The lid of a 1U rack router closes the case and keeps two plug-in power supplies from lifting. Zero is case centre, front face and underside; mm.
- Highest point z 43.65; width 440.
- Base sides: outer faces at x ±219 above z 21.3; ears bolt through both with M4 at z 36.4, y 21.5/41.5/162/182/286.
- Front panel fills y 0 to 11.5 right of x -80.3; its lap lies below the lid, M3 nuts at y 16.5, x -26/29/84/139/194.
- Bay walls, tops at z 42.5, M3 threads: y 24, x -209.9/-147.4/-84.9; y 200, x -147.4/-84.9.
- Rear wall, outer face y 300: M3 nuts at z 36, x -146.5/-61/-9/43/95/147.
- Lid screws: M3, countersunk 90°, small head 4.6 mm across.
- Supplies: tops at z 41, 54.5 wide from x -205 and -142.5, y 0 to 220; lift at most 1 mm. A strip of conductive foam, glued under the lid, seals above each at y 0.5 to 8.5.
- 3,000 a year; -40 to 65 °C.

The supplies set the one unusual feature. A flat lid with its underside at z 42.5 would let them rise 1.5 mm. Two hollows, 43 × 200 mm and 0.9 mm deep, bring the underside down to z 41.6 and leave 0.6 mm. They start at y 18, behind the foam strips. Their walls slope and their edges are rounded, so the sheet is drawn gently.

The lid is 1 mm galvanised steel, laser-cut, pressed, folded and powder-coated. The laps and the seats of the foam strips are masked and stay bare zinc, so that the lid makes electrical contact with the case and the supplies. Its skirts fill the space outside the base's sides and end at z 21.5. The front right is cut back to y 11.7 for the panel.

Ten M3 screws hold the top. All are countersunk, because the top at z 43.5 leaves only 0.15 mm below the limit. Their small 4.6 mm heads sit flush; standard 5.5 mm heads would stand at least 0.45 mm proud. Six tabs, 9 mm wide, fold down over the rear wall and take one countersunk screw each. Reliefs beside the tabs keep their bends from tearing the sheet. The ear holes are 5.4 mm, roomy round an M4 screw.

The part in CadQuery (millimetres):

```python
"""Cover."""

import math

import cadquery as cq

WIDTH, DEPTH, HEIGHT = 440, 300, 43.5  # EIA-310, 1U
T, R = 1, 0.8  # sheet, inside radius
SIDE, FOLD, SEAM = WIDTH / 2, T + R, 0.2
SKIRT_Z = 21.5
PANEL_X = -80.3
PANEL_Y = 11.5
LAP_SCREWS = [(84 + 55 * i, 16.5) for i in range(-2, 3)]
EAR_Y, EAR_Z = (21.5, 41.5, 162, 182, 286), (6.6, 36.4)
HOLLOW_W, HOLLOW_Y, HOLLOW_DEPTH = 43, (18, 218), 0.9
HOLLOW_TAPER = 55
CLINCH = {3: (4.2, 6.3, 1.5), 4: (5.4, 7.9, 2)}  # shank, body, height
CLEAR, SUNK_HEAD = 3.4, 4.6  # M3
SUPPLY_W = 54.5
BAY_PITCH, BAY_PLAY = 62.5, 0.3
BAY_X = [-205 + BAY_PITCH * i for i in range(3)]
SUPPLY_X = BAY_X[:2]
WALL_X = [x - BAY_PLAY for x in BAY_X]
WALL_W = BAY_PITCH - SUPPLY_W - 2 * BAY_PLAY
WALL_HOLE = -4.6
WALL_SCREW_Y = (24, 200)
WALL_SCREWS = [(x + WALL_HOLE, y) for y, walls in zip(WALL_SCREW_Y, (WALL_X, WALL_X[1:])) for x in walls]
FAN_PITCH = 52
FAN_X = [-35 + FAN_PITCH * i for i in range(5)]
REAR_X, REAR_W, REAR_Z = [WALL_X[1] - WALL_W / 2] + [x - FAN_PITCH / 2 for x in FAN_X], 9, 36  # tabs that tie the cover to the rear wall


def hollow(x, drop, grow):
    """The room above one of the cover's two hollows, on a face that lies drop below the top."""
    width, length, radius = HOLLOW_W + 2 * grow, HOLLOW_Y[1] - HOLLOW_Y[0] + 2 * grow, 4 + grow
    inset = HOLLOW_DEPTH * math.tan(math.radians(HOLLOW_TAPER))
    top = cq.Sketch().rect(width, length).vertices().fillet(radius)
    bottom = cq.Sketch().rect(width - 2 * inset, length - 2 * inset).vertices().fillet(radius - inset)
    return (
        cq.Workplane("XY", origin=(x + SUPPLY_W / 2, sum(HOLLOW_Y) / 2, HEIGHT - drop))
        .placeSketch(top, bottom.moved(cq.Location(cq.Vector(0, 0, -HOLLOW_DEPTH))))
        .loft()
    )


def cover_channel():
    base = cq.Workplane("XY", origin=(0, 0, SKIRT_Z))
    inside = (
        base.box(WIDTH - 2 * T, DEPTH, HEIGHT - T - SKIRT_Z, centered=(True, False, False))
        .edges("|Y and >Z")
        .fillet(R)
    )
    return (
        base.box(WIDTH, DEPTH, HEIGHT - SKIRT_Z, centered=(True, False, False))
        .edges("|Y and >Z")
        .fillet(R + T)
        .cut(inside)
    )


def folded_cover():
    panel = cq.Workplane("XY", origin=(PANEL_X - SEAM, 0, 0)).box(
        SIDE - PANEL_X + SEAM, PANEL_Y + SEAM, HEIGHT, centered=False
    )
    cover = cover_channel().cut(panel)

    # folded tabs, each in a relief
    relief = cq.Workplane("XY", origin=(0, DEPTH - FOLD, 0)).box(
        REAR_W + 2 * T, FOLD, HEIGHT, centered=(True, False, False)
    )
    tab = (
        cq.Workplane("YZ")
        .moveTo(DEPTH - 3, HEIGHT)
        .lineTo(DEPTH + T - FOLD, HEIGHT)
        .tangentArcPoint((FOLD, -FOLD))
        .lineTo(DEPTH + T, REAR_Z - REAR_W / 2)
        .lineTo(DEPTH, REAR_Z - REAR_W / 2)
        .lineTo(DEPTH, HEIGHT - FOLD)
        .tangentArcPoint((-R, R))
        .lineTo(DEPTH - 3, HEIGHT - T)
        .close()
        .extrude(REAR_W / 2, both=True)
    )
    for x in REAR_X:
        cover = cover.cut(relief.translate((x, 0, 0))).union(tab.translate((x, 0, 0)))

    ears = (
        cq.Workplane("YZ")
        .pushPoints([(y, EAR_Z[1]) for y in EAR_Y])
        .circle(CLINCH[4][0] / 2)
        .extrude(SIDE + T, both=True)
    )
    return cover.cut(ears)


def embossed(cover):
    """Two hollows keep the supplies from lifting."""
    for x in SUPPLY_X:
        cover = cover.union(hollow(x, T, 0.3))
    for x in SUPPLY_X:
        cover = cover.cut(hollow(x, 0, 0))
    for drop, radius in ((0, 2 * T), (T, T), (HOLLOW_DEPTH, T), (HOLLOW_DEPTH + T, 2 * T)):
        level = cq.selectors.BoxSelector(
            (BAY_X[0], HOLLOW_Y[0] - 1, HEIGHT - drop - 0.001),
            (BAY_X[2], HOLLOW_Y[1] + 1, HEIGHT - drop + 0.001),
        )
        cover = cover.edges(level).fillet(radius)
    return cover


result = (
    embossed(folded_cover())
    .copyWorkplane(cq.Workplane("XY", origin=(0, 0, HEIGHT)))
    .pushPoints(LAP_SCREWS + WALL_SCREWS)
    .cskHole(CLEAR, SUNK_HEAD, 90, depth=T)
    .copyWorkplane(cq.Workplane("ZX", origin=(0, DEPTH + T, 0)))
    .pushPoints([(REAR_Z, x) for x in REAR_X])
    .cskHole(CLEAR, SUNK_HEAD, 90, depth=T)
)
```
